Design the panel that closes the back of a delivery vehicle's chassis and carries its service controls; 50 are needed a year. It bears on two upright 30 mm tubes, 84 mm either side of the centre line, with M6 threads 160, 230 and 420 mm above the floor. At the lower two heights, bumper feet 40 mm wide clamp over it. A battery switch, a charging socket and a brake release, with collars of 44, 30 and 28 mm, each need a 22 mm panel hole. They are reached through a window in the outer bodywork, 170 mm wide at its top edge, 420 mm above the floor. A bumper lead passes through a grommet for a 12 mm hole, beside one foot. Tyres come within about 215 mm of the centre line, and a frame tube lies above 450 mm. Expect road spray.

The bumper feet pass their load straight into the tubes, so the panel mainly has to stay flat under the switches. Coated 2 mm steel sheet does that, cut by laser and folded once along each side. The side returns are 14 mm deep and stiffen the free edges.

It is 340 mm wide, which leaves about 45 mm to each tyre, and runs from 130 to 448 mm above the floor, just under the frame tube. Six 6.6 mm holes match the threads.

The controls form a triangle: two 22.3 mm holes at 340 mm height, 38 mm either side of the centre, and one in the middle at 385 mm. The highest collar ends at 399 mm, inside the window, and neighbouring collars stay apart. The lead's 12 mm hole lies 114 mm from the centre line, so its edge clears the bumper foot by 4 mm.

The part in FreeCAD (millimetres):

```python
"""Rear plate, drawn as if it faced forward. It is turned half round about z to close the back, so that +x comes to the vehicle's right."""

import FreeCAD as App
import Part
from FreeCAD import Vector

AFT = Vector(0, 1, 0)
SIDES = (1, -1)  # right, left on the vehicle

CLEAR = {3: 3.4, 4: 4.5, 5: 5.5, 6: 6.6, 8: 9, 10: 11}
TUBE = 30
FRAME_TOP = 480
HANGER_X = 84
UNDER_RAIL = FRAME_TOP - TUBE
HANGER_HOLES = (160, 230, 420)
PANEL = 2  # steel sheet of the chassis
END_PLATE_HALF = 170
END_PLATE_BOTTOM, END_PLATE_RETURN = 130, 12
SERVICE_X, SERVICE_Z, FREEWHEEL_Z = 38, 340, 385  # isolator, charging socket and the brake's release
BUMPER_Z = 195
EDGE_PORT_X, EDGE_PORT_Z = (50, 114), BUMPER_Z - 17  # where the safety edge's lead passes the end plate


def holes(body, d, places, depth=8):
    """Holes through a wall; a tapped one is drawn at its thread's major diameter."""
    return body.cut([Part.makeCylinder(d / 2, 2 * depth, Vector(x, y, z) - AFT * depth, AFT) for x, y, z in places])


def other_side(points):
    return [(-p[0], *p[1:]) for p in points]


def both_sides(points):
    """A symmetric outline from its +x half."""
    return [*points, *other_side(points)[::-1]]


def end_plate(port_x):
    """It faces -y, with its inner face on y = 0, and z from the floor."""
    inside = END_PLATE_HALF - PANEL
    outline = both_sides([
        (inside, 0, END_PLATE_BOTTOM),
        (inside, END_PLATE_RETURN, END_PLATE_BOTTOM),
        (END_PLATE_HALF, END_PLATE_RETURN, END_PLATE_BOTTOM),
        (END_PLATE_HALF, -PANEL, END_PLATE_BOTTOM),
    ])
    profile = Part.makePolygon([Vector(*p) for p in outline + outline[:1]])
    body = Part.Face(profile).extrude(Vector(0, 0, UNDER_RAIL - 2 - END_PLATE_BOTTOM))

    # bent with an inside radius of the sheet's thickness
    for y, radius in ((-PANEL, 2 * PANEL), (0, PANEL)):
        bends = [e for e in body.Edges if e.BoundBox.ZLength > 1 and abs(e.CenterOfMass.y - y) < 0.01]
        body = body.makeFillet(radius, bends)

    body = holes(body, CLEAR[6], [(s * HANGER_X, 0, z) for s in SIDES for z in HANGER_HOLES])
    return holes(body, 12, [(port_x, 0, EDGE_PORT_Z)])


plate = end_plate(EDGE_PORT_X[1])
plate = holes(plate, 22.3, [*((s * SERVICE_X, 0, SERVICE_Z) for s in SIDES), (0, 0, FREEWHEEL_Z)])

result = plate
Part.show(result)
```
